Two of these link the servos of a model airplane to its elevator and its steered rudder, 40,000 a year.

- Force: 2.25 N push or pull when a servo stalls, and up to 2.75 N at the end of its travel.
- Front: a screw clamp with a 1 mm bore, 370.5 mm ahead of the driven lever's hole. Neutral is set by sliding the rod in it.
- Behind the clamp the rod is free for up to 116 mm. A slot 2 mm high, open sideways toward the other rod, then takes it 23 mm on to a guide tube of 2 mm bore, 170 mm long, and from the tube's end to the tail.
- Rear: it hooks into a 0.9 mm hole in a lever 1.2 mm thick, square to the rod; a keeper 1.6 mm long is glued on beyond.
- It is fed in from the tail after the fuselage is closed.
- Light, because much of it lies far aft.

The free length behind the clamp decides the thickness. Sideways it is 116 + 23 = 139 mm, as the slot does not hold the rod that way. Taken as hinged at the tube, where it has 1.2 mm of play, steel wire of 0.8 mm buckles over 139 mm at about π² × 3,820 / 139² = 1.95 N, short of the 2.25 N of a stalled servo and of the 2.75 N at the end of its travel. The guide tubes' designer is therefore asked to lengthen them to 193 mm, so that they begin 23 mm further forward, where the slot begins. They are 2.6 mm thick, so the designer of the fuselage halves is asked to open the slot there from 2 to 2.66 mm in both, like the rest of the tubes' seat. That leaves no step in front of the tubes, so their glue alone keeps them from sliding forward. Over the 116 mm then left free the wire buckles at about π² × 3,820 / 116² = 2.8 N, just above the 2.75 N. It passes the clamp's 1 mm bore and the lever's 0.9 mm hole. The rod's own shape is the same with either length of tube, but it carries its force only with the longer one.

Stainless spring wire stays straight while it is pushed through the long passage. It needs only cutting and one bend.

The front end is plain, so it can be threaded in from the tail. The rod is 375.5 mm long, which leaves 5 mm beyond the clamp's middle for setting neutral.

The rear end turns square with a 1.6 mm radius. The lever sits just past the bend, on straight wire, and the leg's 4.5 mm hold bend, lever, 0.1 mm of play and keeper.

The model, in CadQuery:

```python
"""Pushrod. About the corner of its bent end, which is the pin in horn or tiller. The straight end is fed in from the tail."""

import cadquery as cq

WALL = 1.2
HINGE_Y = 515
TRAY_Y = 85
ELEVATOR_SERVO_Y = TRAY_Y + 59.5
ROD_D = 0.8
ROD_BEND = 1.6
ROD_SPARE = 5
ROD_KEEPER_L = 1.6
ROD_STEP = ROD_BEND + WALL / 2  # from a rod's axis to the middle of horn or tiller
ROD_LEG = ROD_STEP + WALL / 2 + 0.1 + ROD_KEEPER_L
ROD_L = HINGE_Y - ELEVATOR_SERVO_Y + ROD_SPARE

path = (
    cq.Workplane("YZ")
    .moveTo(-ROD_L, 0)
    .lineTo(-ROD_BEND, 0)
    .tangentArcPoint((0, -ROD_BEND), relative=False)
    .lineTo(0, -ROD_LEG)
)

result = cq.Workplane("XZ", origin=(0, -ROD_L, 0)).circle(ROD_D / 2).sweep(path)
```
